A hand valve lets a little air into a vacuum pump to carry water vapour through. This spindle opens and shuts it. Heights are above the valve's seat, in an aluminium housing.
- Seat: a 6 mm port with a 45° mouth, 9.4 mm wide at the top. An O-ring of 4 × 1.8 mm seals it and must lift with the spindle.
- Above it: M12×1 thread from 1.6 to 11 mm, a 14 mm bore to 19.6 mm, then a 16 mm bore from 20 to 32 mm.
- Air leaves sideways at 3 mm. An O-ring of 11.2 × 1.8 mm must stop leakage up the 14 mm bore.
- Full opening: three turns. An M6 screw from the side, 23.5 mm up, is the stop; its tip is 4.5 mm from the axis.
- A plastic knob is moulded round the top, from 42 to 54 mm.
- Rough hands may apply 3 N m.
- Damp air; 3,000 a year.

The spindle is round throughout and its grooves are small, so it is turned from C360 brass, which cuts cleanly and stands damp air.

The seat's O-ring sits in a 4.1 mm groove behind a 5.6 mm collar. Without the collar the ring could stay stuck in the cone when the valve opens. The collar still passes the 6 mm port. A 10.4 mm shoulder lands round the 9.4 mm mouth, so metal stops the spindle and the ring is not crushed.

Three turns of M12×1 lift it 3 mm. The stop screw runs in an 8 mm waist 9.5 mm long: 6 mm for the screw, 3 mm of lift and 0.5 mm to spare. At 3 N m the waist sees 16 × 3,000 / (π × 8³) = 30 MPa, which brass carries easily.

The second O-ring lies in a groove 11.2 mm in diameter and is squeezed 22% in the 14 mm bore. A 15.9 mm land guides the spindle above the waist. The top is 10 mm across and knurled, to grip the knob.

CAD program (CadQuery, mm):

```python
"""Ballast spindle."""

import cadquery as cq

VALVE_SEAT = 85
VALVE_LIFT = 3
VALVE_STOP = 23.5
GUIDE_BORE = 16
KNOB_H = 22
KNOB_WALL = 2.5
KNOB_V = 119.5
KNURL_D = 10
KNURL_L = 12
SPINDLE_L = KNOB_V + KNOB_H - KNOB_WALL - VALVE_SEAT
SPINDLE_NECK, SPINDLE_THREAD, SPINDLE_LAND, SPINDLE_GROOVE = 10.4, (2.5, 9.5), (11.5, SPINDLE_L - KNURL_L), (13, 15.5)
TIP_D, TIP_L, TIP_GROOVE_D, TIP_GROOVE_L = 5.6, 3.1, 4.1, 2.1  # the seat's O-ring is caught behind the tip's collar
LAND_D, GUIDE_D, GROOVE_D, WAIST_D, SPINDLE_WAIST = 13.9, GUIDE_BORE - 0.1, 11.2, 8, (VALVE_STOP - 3 - VALVE_LIFT, VALVE_STOP + 3.5)

spindle = cq.Workplane("XY", origin=(0, 0, -TIP_L)).circle(TIP_D / 2).extrude(TIP_L - TIP_GROOVE_L)
for d, low, high in (
    (TIP_GROOVE_D, -TIP_GROOVE_L, 0),
    (SPINDLE_NECK, 0, SPINDLE_THREAD[0]),
    (12, *SPINDLE_THREAD),
    (SPINDLE_NECK, SPINDLE_THREAD[1], SPINDLE_LAND[0]),
    (LAND_D, SPINDLE_LAND[0], SPINDLE_WAIST[0]),
    (WAIST_D, *SPINDLE_WAIST),
    (GUIDE_D, SPINDLE_WAIST[1], SPINDLE_LAND[1]),
    (KNURL_D, SPINDLE_LAND[1], SPINDLE_L),
):
    spindle = spindle.union(cq.Workplane("XY", origin=(0, 0, low)).circle(d / 2).extrude(high - low))

spindle = spindle.faces(">Z").edges().chamfer(0.5)

groove = (
    cq.Workplane("XY", origin=(0, 0, SPINDLE_GROOVE[0]))
    .circle(LAND_D)
    .circle(GROOVE_D / 2)
    .extrude(SPINDLE_GROOVE[1] - SPINDLE_GROOVE[0])
)

result = spindle.cut(groove)
```
